Holds the greased steering gears of a robot wheel, clamped between a bearing housing below (z 0) and a plate above (z 33). Origin on the steering axis.

- Gear Ø55 at z 7 to 15; its nut and hollow shaft end at z 21.
- Pinion Ø32.5 on x −41.25, its hub up to z 23, with a set screw at z 18.5 reached from −x.
- Motor below the pinion: boss Ø22, four M3 on a 28 mm circle at 45 degrees. Their button heads, 1.65 mm high, lie under the pinion's teeth, which start at z 7.
- Bearing Ø37 stands 2 mm into the case from below.
- M6 screws pass at (6, ±34) and (−28, ±34).
- Dowels Ø4 reach 6 mm down from the plate at (−11, ±35).
- A Ø4 pin in the gear, radius 20.5, reaches down to z 3. It must stop about 62.5 degrees either side of +x against 10 N m.
- A 7.2 mm wide bundle of leads leaves the shaft's top at 150 degrees.
- 800 a year.

The gear centres, the bearing pilot and the motor's seat must agree closely, so I mill them in one 6061-T6 block, open at the top. The plate above serves as its lid.

Two overlapping pockets, 29 and 18 mm in radius, leave about 1.5 mm round the teeth. The floor is 5 mm thick. The bearing centres the case in a 37.04 mm hole, and the motor's boss sits in a 22.1 mm one.

The end stop needs no extra part. A curved slot, 6 mm wide and 2.5 mm deep, is cut in the floor for the gear's pin. At 10 N m the pin pushes with 10 / 0.0205 = 490 N, which the slot's end carries.

One dowel enters a reamed hole, the other a 5 x 4.05 mm slot that points at it. That fixes the angle and forgives small errors in spacing.

Two notches in the wall let the hexagon key in to the set screw and the leads out.

The part in CadQuery (millimetres):

```python
"""Gear case. Its underside, z 0 in the brief, lies at z 270 here."""

import math
import cadquery as cq

CLEAR = {3: 3.4, 4: 4.5, 5: 5.5, 6: 6.6, 8: 9}


def ring_of(radius, count, start=0):
    return [(radius * math.cos(math.radians(start + 360 * k / count)), radius * math.sin(math.radians(start + 360 * k / count))) for k in range(count)]


def moved_by(points, centre):
    return [(x + centre[0], y + centre[1]) for x, y in points]


CABLE_WAY = 10
DOWEL_SLIP = 0.02
STEER_IN, STEER_OUT = 90, 35
STEER_BEARING = (25, 37, 7, 28.8, 33.2)  # 6805
HOUSING_Z = (186, 270)
PORTS = [(6, 34), (6, -34), (-28, 34), (-28, -34)]
MODULE = 1.25
GEAR_TEETH = 42
PINION_TEETH = 24
MOTOR_X = -MODULE * (GEAR_TEETH + PINION_TEETH) / 2
MOTOR_BOSS = 22
MOTOR_SCREWS = ring_of(14, 4, 45)
CASE_FLOOR, CASE_GEAR_R, CASE_PINION_R, CASE_WALL, CASE_NOTCH = 275, 29, 18, 3, (12, 284)
CASE_EXIT, CASE_EXIT_Z = 150, 291  # the wheel's leads leave beside the pinion, at this angle
DOWEL, DOWEL_R, DOWEL_SLOT, DOWEL_SLOT_Z = (4, 12), 20.5, 6, 272.5  # end stop: a dowel in the gear, in a curved slot of the case
STEER_HALF = (STEER_IN + STEER_OUT) / 2
CASE_DOWELS, CASE_DOWEL_DEEP, CASE_SLOT = [(-11, 35), (-11, -35)], 8, (5, 4.05)  # both stand in the top plate: one finds a reamed hole in the case, the other a slot that points at it
TOP_Z = (303, 309)


def level(z):
    return cq.Workplane("XY", origin=(0, 0, z))


def case_outline():
    height = TOP_Z[0] - HOUSING_Z[1]
    base = level(HOUSING_Z[1])
    ears = (
        base.center((PORTS[0][0] + PORTS[2][0]) / 2, 0)
        .rect(PORTS[0][0] - PORTS[2][0] + 14, 2 * PORTS[0][1] + 14)
        .extrude(height)
        .edges("|Z")
        .fillet(7)
    )
    return (
        base.circle(CASE_GEAR_R + CASE_WALL)
        .extrude(height)
        .union(level(HOUSING_Z[1]).pushPoints([(MOTOR_X, 0)]).circle(CASE_PINION_R + CASE_WALL).extrude(height))
        .union(ears)
        .edges("|Z")
        .filter(lambda e: 15 < abs(e.Center().y) < PORTS[0][1] - 1)
        .fillet(7)
    )


def case_pocket():
    height = TOP_Z[0] - CASE_FLOOR
    return (
        level(CASE_FLOOR)
        .circle(CASE_GEAR_R)
        .extrude(height)
        .union(level(CASE_FLOOR).pushPoints([(MOTOR_X, 0)]).circle(CASE_PINION_R).extrude(height))
        .edges("|Z")
        .filter(lambda e: abs(e.Center().y) > 1)
        .fillet(3)
    )


def dowel_slot():
    inner, outer = DOWEL_R - DOWEL_SLOT / 2, DOWEL_R + DOWEL_SLOT / 2
    c, s = math.cos(math.radians(STEER_HALF)), math.sin(math.radians(STEER_HALF))
    return (
        level(DOWEL_SLOT_Z)
        .moveTo(outer * c, -outer * s)
        .threePointArc((outer, 0), (outer * c, outer * s))
        .tangentArcPoint((inner * c, inner * s), relative=False)
        .threePointArc((inner, 0), (inner * c, -inner * s))
        .tangentArcPoint((outer * c, -outer * s), relative=False)
        .close()
        .extrude(CASE_FLOOR - DOWEL_SLOT_Z)
    )


key = (
    level(CASE_NOTCH[1])
    .center(MOTOR_X - CASE_PINION_R, 0)
    .box(2 * CASE_PINION_R, CASE_NOTCH[0], TOP_Z[0] - CASE_NOTCH[1], centered=(True, True, False))
)  # key for the set screw
cable_exit = (
    level(CASE_EXIT_Z)
    .box(2 * CASE_GEAR_R, CABLE_WAY, TOP_Z[0] - CASE_EXIT_Z, centered=(False, True, False))
    .rotate((0, 0, 0), (0, 0, 1), CASE_EXIT)
)

case = case_outline().cut(case_pocket()).cut(key).cut(cable_exit).cut(dowel_slot())

floor = CASE_FLOOR - HOUSING_Z[1]
case = (
    case.copyWorkplane(level(CASE_FLOOR))
    .pushPoints([(0, 0)])
    .hole(STEER_BEARING[1] + 0.04, floor)  # the upper bearing is its pilot
    .pushPoints([(MOTOR_X, 0)])
    .hole(MOTOR_BOSS + 0.1, floor)
    .pushPoints(moved_by(MOTOR_SCREWS, (MOTOR_X, 0)))
    .hole(CLEAR[3], floor)
)
case = (
    case.copyWorkplane(level(TOP_Z[0]))
    .pushPoints(PORTS)
    .hole(CLEAR[6], TOP_Z[0] - HOUSING_Z[1])
    .pushPoints(CASE_DOWELS[:1])
    .hole(DOWEL[0] + DOWEL_SLIP, CASE_DOWEL_DEEP)
    .pushPoints(CASE_DOWELS[1:])
    .slot2D(*CASE_SLOT, angle=90)
    .cutBlind(-CASE_DOWEL_DEEP)
)

result = case
```
